- Cross bar in the lower lifting frame of a mobile conveyor. The hoist rope's tackle pulls on it.
- Datum: the frame's middle line, at the bar's axis.
- Legs: 50 mm square tubes, one each side. Their inner faces are 439.6 mm from the middle at the bar's axis and spread by 4.8° each toward the wheel axle. The bar joins them.
- Hitches: two pairs of 8 mm lug plates fit round the bar, centred 55 mm and 295 mm left of the middle. Their pins lie 80 mm from the bar's axis, toward the axle.
- Load at the hoist's cut-out: 10 kN on the first hitch and 5 kN on the second. The pull rises 16° to 43° out of the frame's plane as the boom goes up.
- Yard use, dust and rain.
- 300 a year.

The rope bends this bar in two directions and, as its hitches stand 80 mm off the axis, also twists it. A closed box section resists all three, so the bar is sawn from 80 x 50 x 5 mm tube.

Taken as simply supported over 879 mm, it sees 5.2 kN × 495 mm = 2.6 kN m at the first hitch. With the boom high the pull stands at 43°. That puts 1.9 kN m on the strong axis (22 cm³) and 1.75 kN m on the weak one (17 cm³), together about 190 MPa. S355 leaves a fair margin. A 40 x 40 x 2.5 mm tube, with about 4 cm³, would yield.

The 80 mm side lies along the frame, where the pull is greatest at low settings. The 50 mm side matches the legs, so the faces are flush.

Both ends are mitred 4.8° to lie flat on the legs. There are no holes: the lugs are pushed over the tube and welded, which leaves its walls whole.

CAD program (OpenSCAD, mm):

```openscad
// Low bar. The origin is the middle of its right end, on the leg's face, and not the frame's middle.
// y runs to the left leg, and x along the frame toward the wheel axle.

$fn = 96;

PIVOT_X = 428;
LEG = 50;
// the bar that the tackle pulls on
LOW_BAR_W = 80;
LOW_BAR_H = 50;
LOW_BAR_T = 5;
LOW_L = 2360;
LOW_AXLE_X = 625;
LOW_BAR_U = 440;

LEG_HEADING = atan2(LOW_L, LOW_AXLE_X - PIVOT_X);

// From the frame's middle line out to a leg's inner face, at a distance u along the frame from its pivot.
function on_leg(u, inset = LEG / 2) =
    PIVOT_X + (LOW_AXLE_X - PIVOT_X) * u / LOW_L - inset / sin(LEG_HEADING);

module rounded_rectangle(width, height, r) {
    offset(r = r)
        square([width - 2 * r, height - 2 * r], center = true);
}

module tube_section(width, height, wall) {
    difference() {
        rounded_rectangle(width, height, 2 * wall);
        rounded_rectangle(width - 2 * wall, height - 2 * wall, wall);
    }
}

// A box tube along y, mitred at both ends to the legs.
module member(length, size, height, wall) {
    mitre = size / tan(LEG_HEADING);
    intersection() {
        translate([0, -2 * size, 0])
            rotate([-90, 0, 0])
                linear_extrude(length + 4 * size)
                    tube_section(size, height, wall);
        linear_extrude(2 * size, center = true)
            polygon([
                [-size, mitre],
                [size, -mitre],
                [size, length + mitre],
                [-size, length - mitre]
            ]);
    }
}

member(2 * on_leg(LOW_BAR_U), LOW_BAR_W, LOW_BAR_H, LOW_BAR_T);
```
